- Holds a small loudspeaker on the inside of a flat plastic cover and stops sound leaking round its front. It is the speaker's only fixing.
- Speaker: 20 x 14 x 4 mm, corners rounded to 3 mm, 2 g. Its sound opening is 16 x 10 mm with round ends, in the middle of the front.
- Cover: five sound slots on the same centre, together 14.9 x 9 mm. They must stay open.
- Ribs on the cover, 1.6 mm high, surround the speaker with 0.2 mm of play.
- Printed surface, slightly rough. Indoors; 300 a year.

A foam frame with adhesive on both faces fixes and seals in one piece, and its softness fills the ridges of a printed surface. Liquid glue could run into the slots or onto the diaphragm.

The outline is the speaker's own, so the ribs place both. The frame is 2 mm wide, which leaves a window of 16 x 10 mm: as large as the speaker's opening, and about 0.5 mm clear of the slots all round. That gives some 113 mm² of adhesive for a 2 g speaker.

I choose foam 0.5 mm thick. The ribs then still overlap the speaker's sides by 1.1 mm and keep it from creeping sideways on the adhesive. A much thicker foam would lift it out of them.

Laser cutting from self-adhesive sheet needs no die, which suits a few hundred a year.

CAD program (OpenSCAD, mm):

```openscad
// Speaker gasket. Foam tape, which holds and seals the speaker by the adhesive on its two faces.

$fn = 96;

SPEAKER_W = 20;
SPEAKER_H = 14;
SPEAKER_R = 3;
GASKET_W = 2;
GASKET_T = 0.5;

module rounded_rectangle(w, h, r) {
    offset(r = r)
        square([w - 2 * r, h - 2 * r], center = true);
}

linear_extrude(height = GASKET_T)
    difference() {
        rounded_rectangle(SPEAKER_W, SPEAKER_H, SPEAKER_R);
        rounded_rectangle(SPEAKER_W - 2 * GASKET_W, SPEAKER_H - 2 * GASKET_W, SPEAKER_R - GASKET_W);
    }
```
